- Carries four strips of eight 0.2 mL tubes at 7,000 rpm in a small centrifuge, with at least 1,000 x g at every tip.
- Tubes: 6.0 mm body, 7 mm rim, 21 mm below the rim, 9 mm pitch, 0.4 g full.
- Datum: spin axis, height 0 at the drive hub's seat. The hub has a centring cone, 25 mm across at 0 and widening downward at 20 degrees a side for 3 mm; a 16 mm square up to 3.7, its top edges ramped; and a 14.8 mm post. Two sprung fingers beside it catch a 15 mm bore's edge at height 6 by 0.65.
- Room: a dome of 65.7 mm radius, centred at -22.2. Fixed parts below reach -6.9 within 12.5 mm radius, -9.3 out to 22, and -18.5 beyond 30.
- Pulled off at 10 to 30 N; washed, wiped with 70% ethanol.
- We need 20,000 a year.

Eight tubes at 9 mm pitch set the length: 74 mm leaves about 2.4 mm of wall outside the end holes. Each side of the flat middle rises as a wing at 40 degrees with two rows of holes, so the tubes point outward. The innermost tips run at 30 mm radius: 1.118e-5 x 3.0 x 7,000² = 1,640 x g. With flat wings they would hang at 18 mm and get only about 990.

Holes are 6.1 mm, opening to 6.4 at the top, so the 7 mm rim still bears. The two wings mirror each other for balance.

The 2.3 mm plate is too thin for the hub's square, so a boss 6 mm high holds the socket, with 0.2 mm of play a side and a wider mouth. A ring below takes the cone and does the centring.

Glass-filled nylon stays stiff under the steady pull; I estimate 28 MPa at most, still to be tested. It is injection-moulded with a straight pull: the mould halves meet inside each sloping hole, so 32 holes need no slides.

The part in CadQuery (millimetres):

```python
"""Strip rotor."""

import math
import cadquery as cq

SEAT_R = 12.5
SEAT_CONE = 20
RING_R = 15
RING_H = 2.5
SQUARE, SOCKET_H, BOSS_W, BOSS_H, BORE_D = 16, 4, 20.4, 6, 15
STRIP_L, STRIP_T, STRIP_FOLD, WING_W, WING_ANGLE = 74, 2.3, 12, 20, 40
STRIP_HOLE_D, STRIP_MOUTH_D, STRIP_LEAD, STRIP_PITCH, STRIP_ROW = 6.1, 6.4, 0.5, 9, 5.5  # 0.2 mL PCR tubes, in strips of 8


def tan(degrees):
    return math.tan(math.radians(degrees))


def rounded_square(width, radius):
    return cq.Sketch().rect(width, width).vertices().fillet(radius)


def seat_r(z):
    return SEAT_R - z * tan(SEAT_CONE)


def rotor_boss():
    return (
        cq.Workplane("XY", origin=(0, 0, 1))
        .placeSketch(rounded_square(BOSS_W, 3.5))
        .extrude(BOSS_H - 1, taper=2)
        .faces(">Z")
        .edges()
        .fillet(0.8)
    )


def rotor_ring():
    corner = (seat_r(-RING_H), -RING_H)
    points = [(seat_r(0), 0), corner, (RING_R - 0.1, -RING_H), (RING_R, 2), (SEAT_R, 2)]
    profile = (
        cq.Sketch()
        .polygon(points + points[:1])
        .vertices(cq.selectors.NearestToPointSelector((*corner, 0)))
        .fillet(0.4)
    )
    return cq.Workplane("XZ").placeSketch(profile).revolve(360, (0, 0, 0), (0, 1, 0))


def rotor_socket():
    """The square that takes the hub's drive, with its lead-in, and the bore that its fingers catch on."""
    width, lead = SQUARE + 0.4, 0.5
    socket = cq.Workplane("XY").placeSketch(rounded_square(width, 1.5)).extrude(SOCKET_H, taper=1)
    mouth = cq.Workplane("XY").placeSketch(rounded_square(width + 2 * lead, 1.5 + lead)).extrude(1.2, taper=30)
    bore = (
        cq.Workplane("XZ")
        .polyline([(0, SOCKET_H), (BORE_D / 2 + lead, SOCKET_H), (BORE_D / 2, SOCKET_H + 0.6), (BORE_D / 2, BOSS_H), (0, BOSS_H)])
        .close()
        .revolve(360, (0, 0, 0), (0, 1, 0))
    )
    return socket.union(mouth).union(bore)


def wing_plane():
    """The upper face of the wing toward +y, from its fold."""
    angle = math.radians(WING_ANGLE)
    return cq.Plane(origin=(0, STRIP_FOLD, STRIP_T), xDir=(1, 0, 0), normal=(0, -math.sin(angle), math.cos(angle)))


def make_strip_rotor():
    knee = STRIP_T * tan(WING_ANGLE / 2)
    half = STRIP_L / 2
    outline = (
        cq.Sketch()
        .polygon([(-half, -knee), (half, -knee), (half, WING_W), (-half, WING_W), (-half, -knee)])
        .vertices(">Y")
        .fillet(4)
    )
    mouth_angle = 2 * math.degrees(math.atan((STRIP_MOUTH_D - STRIP_HOLE_D) / 2 / STRIP_LEAD))
    wing = (
        cq.Workplane(wing_plane())
        .placeSketch(outline)
        .extrude(-STRIP_T)
        .center(0, STRIP_ROW + STRIP_PITCH / 2)
        .rarray(STRIP_PITCH, STRIP_PITCH, 8, 2)
        .cskHole(STRIP_HOLE_D, STRIP_MOUTH_D, mouth_angle)
    )
    rotor = (
        cq.Workplane("YZ")
        .polyline([(STRIP_FOLD + knee, 0), (STRIP_FOLD, STRIP_T), (-STRIP_FOLD, STRIP_T), (-STRIP_FOLD - knee, 0)])
        .close()
        .extrude(STRIP_L / 2, both=True)
        .union(wing)
        .union(wing.mirror("XZ"))
        .union(rotor_boss())
        .union(rotor_ring())
        .cut(rotor_socket())
    )
    dimples = (
        cq.Workplane("XY", origin=(0, 0, STRIP_T))
        .rarray(2 * BOSS_W - 12, 1, 2, 1)
        .circle(1.3)
        .extrude(-0.3)
    )
    return rotor.cut(dimples)


result = make_strip_rotor()
```
